Nine motor leads and three supply wires meet on this board, inside an earthed metal box. The installer changes between 230 and 460 V with a spanner, by moving ring lugs from stud to stud.

- Support: two earthed metal posts, 9 mm in diameter and 18 mm apart, with M4 threads. Their top faces are the datum for height.
- Studs: six brass hexagon screws M4 x 16, 7 mm across flats, two for each phase. They go in from below and carry up to three lugs each. They must not turn with the nuts.
- Leads: they come up beside both long sides, where the box's floor is open for 18.5 mm each way from the middle.
- Room: 55 x 37 mm in plan, centred on the posts; the lid is 45 mm above them.
- Duty: 460 V between phases, 4 A, up to 90 °C.

Plan for 20,000 boards a year.

Nuts must stay tight on this board at 90 °C. A thermoplastic would creep under them, so it is pressed from bakelite, which also insulates.

The studs stand in three bays, 18 mm apart both ways. Between the 8 mm washers of neighbouring phases that leaves 10 mm, and a barrier stands in the gap. Barriers end 1.5 mm above the studs.

Each fixing screw sits in the middle of four studs. It is earthed, and from its head to a live washer would be only 12.7 - 4 - 4 = 4.7 mm. So it lies deep in a tube as high as the barriers.

Hexagonal pockets below, 7.4 mm across flats at the mouth, keep the stud heads from turning. Notches in the long walls, 7 mm wide at their floor, do the same for the lugs. The outer notches lean 25 degrees inward, because a lead straight out from a stud at 18 mm would meet the edge of the floor's opening at 18.5 mm.

Walls, barriers and tubes have draft for the press tool.

CAD program (build123d, mm):

```python
"""Terminal board. Barriers part the phases, notches keep the lugs from turning, and the two screws lie deep in tubes.

z = 0 is the plate's underside; the posts' top faces, the datum for height, lie at z = -3.
"""

from math import radians, tan
from build123d import *

DRAFT = 1.5
SLOPE = tan(radians(DRAFT))
CLEAR = {4: 4.5, 5: 5.8, 6: 6.6}
POST_R = 4.5
BOARD_L, BOARD_W, BOARD_T, BOARD_FOOT, BOARD_FLOOR, BARRIER_T, BARRIER_H, CHEEK_H = 52, 34, 7, 3, 3.5, 1.6, 22.5, 16.5
STUD_PITCH, STUD_SEAT, COLLAR_H, NOTCH_W, LUG_LEAN = 18, 5, 2, 7, 25
UP = (Align.CENTER, Align.CENTER, Align.MIN)


def outline(*corners):
    """A polygon; a third number at a corner is its radius."""
    with BuildSketch() as sketch:
        Polygon(*[corner[:2] for corner in corners], align=None)
        for u, v, *radius in corners:
            if radius:
                fillet(sketch.vertices().sort_by_distance((u, v, 0))[0], *radius)
    return sketch.sketch


def revolved(*corners):
    with BuildPart() as body:
        with BuildSketch(Plane.XZ):
            add(outline(*corners))
        revolve(axis=Axis.Z)
    return body.part


def drafted(length, width, root, top, radius=0):
    """A block that stands from z = root to top, where it measures length x width."""
    grow = (top - root) * SLOPE
    with BuildPart() as block:
        with BuildSketch(Plane.XY.offset(root)) as base:
            Rectangle(length + 2 * grow, width + 2 * grow)
            if radius:
                fillet(base.vertices(), radius + grow)
        extrude(amount=top - root, taper=DRAFT)
    return block.part


FLIP = Rot(180, 0, 0)
POSTS = [Pos(side * STUD_PITCH / 2, 0, 0) for side in (-1, 1)]


def bored(contour):
    return revolved((0, contour[0][1]), *contour, (0, contour[-1][1]))


STUDS = [Pos(bay * STUD_PITCH, row * STUD_PITCH / 2, 0) * Rot(0, 0, row * (90 + bay * LUG_LEAN)) for row in (1, -1) for bay in (-1, 0, 1)]

wall, deep = 2 * BARRIER_T + 1, CHEEK_H - BOARD_T
with BuildPart() as board:
    add(drafted(BOARD_L, BOARD_W, 0, CHEEK_H, 1))
    with Locations(Pos(0, 0, CHEEK_H) * FLIP):
        add(drafted(BOARD_L - wall, BOARD_W - wall, 0, deep, 1), mode=Mode.SUBTRACT)
    with Locations(*STUDS), Locations(Pos(7.5, 0, CHEEK_H) * FLIP):
        add(drafted(7, NOTCH_W, 0, deep), mode=Mode.SUBTRACT)
    with Locations(*[(side * x, 0) for side in (-1, 1) for x in (STUD_PITCH / 2, BOARD_L / 2 - BARRIER_T / 2 - 0.3)]):
        add(drafted(BARRIER_T, BOARD_W - 1.5, BOARD_T, BARRIER_H, 0.5))
    with Locations(*POSTS):
        add(revolved((0, -BOARD_FOOT), (POST_R, -BOARD_FOOT), (POST_R + 0.1, 0), (6.4, 0), (6, BARRIER_H), (0, BARRIER_H)))
        add(bored([(CLEAR[4] / 2, -BOARD_FOOT), (CLEAR[4] / 2, BOARD_FLOOR), (4.3, BOARD_FLOOR), (4.6, BARRIER_H)]), mode=Mode.SUBTRACT)
    with BuildSketch():  # pockets that keep the studs' heads from turning
        with Locations(*STUDS):
            RegularPolygon(3.7, 6, major_radius=False)
    extrude(amount=STUD_SEAT, taper=1, mode=Mode.SUBTRACT)
    with Locations(*STUDS), Locations((0, 0, BOARD_T)):
        Cone(4.7, 4.4, COLLAR_H, align=UP)
        Cone(CLEAR[4] / 2 - 0.1, CLEAR[4] / 2, 2 * COLLAR_H, mode=Mode.SUBTRACT)

result = board.part
```
